A steering angle sensor reads a magnet that must stand on the steering axis. The magnet, 6 mm across and 6 mm long, is magnetised across its diameter. This part holds it up from a casting that turns with the wheel and has a 10 mm reamed hole, 22 mm deep, on the axis. Measured from that casting's top face, the sensor board's underside is at 169.9 mm, and the gap to the magnet should be 3 mm. A cable harness coils round the part and comes no nearer to the axis than 16 mm. It should touch nothing, but may brush by in rough driving. The space is damp, from -30 to 50 °C. Four serve each robot, 160 a year.

Aluminium is chosen first because it isn't magnetic: a steel post would draw off part of the field that the sensor has to read. Bright 6061-T6 bar of 12 mm is used as bought, and only its two ends are turned.

The foot is 9.94 mm by 10 mm and is glued into the reamed hole, with its shoulder on the casting's face. The post then rises 163.9 mm. Its top has a seat 6.1 mm across and 3 mm deep, from which the magnet stands out by 3 mm. That leaves the 3 mm gap to the board.

At 12 mm across, the post stays 10 mm clear of the harness. If a cable does lean on its tip with 20 N, it bends by 0.4 mm and springs back. The top edge has a 1 mm chamfer, so that it can't cut a cable.

The model, in FreeCAD:

```python
"""Steering post."""

import math
import FreeCAD as App
import Part
from FreeCAD import Vector

ARM_Z, YOKE_Z = 892, 770  # undersides of the arm, which carries the sensor board, and of the yoke, the casting that turns with the wheel
PILOT_H = 4
BOARD_T = 1.6
MAGNET = (6, 6)
SENSOR_GAP = 3
BOARD_WASHER = 0.5  # nylon, between the sensor board and the metal over it, from which it hangs
SENSOR_H = BOARD_WASHER + BOARD_T
FIT = 0.06
ARM_H = 139
HEAD_Z = -3
GEAR_H = 34
GEAR_Z = ARM_Z + HEAD_Z - YOKE_Z - GEAR_H


def chamfered(points):
    """A closed outline in which a point's third number is the chamfer at that corner."""
    out = []
    for before, point, after in zip([points[-1], *points], points, [*points[1:], points[0]]):
        if len(point) == 2:
            out.append(point)
            continue
        for other in (before, after):
            share = point[2] / math.dist(point[:2], other[:2])
            out.append((point[0] + (other[0] - point[0]) * share, point[1] + (other[1] - point[1]) * share))
    return out


POST_D, POST_FOOT, MAGNET_SEAT = 12, (10, 10), 3  # posts that hold a magnet up to an angle sensor
STEER_POST = ARM_Z + ARM_H - SENSOR_H - SENSOR_GAP - (YOKE_Z + GEAR_Z + PILOT_H) - (MAGNET[1] - MAGNET_SEAT)


def post_profile(length):
    return [(0, -POST_FOOT[1]), (POST_FOOT[0] - FIT, -POST_FOOT[1], 0.5), (POST_FOOT[0] - FIT, 0), (POST_D, 0), (POST_D, length, 1),
            (MAGNET[0] + 0.1, length), (MAGNET[0] + 0.1, length - MAGNET_SEAT), (0, length - MAGNET_SEAT)]


profile = post_profile(STEER_POST)

points = [Vector(x, 0, z) for x, z in chamfered([(p[0] / 2, *p[1:]) for p in profile])]
face = Part.Face(Part.makePolygon([*points, points[0]]))

result = face.revolve(Vector(0, 0, 0), Vector(0, 0, 1), 360)
Part.show(result)
```
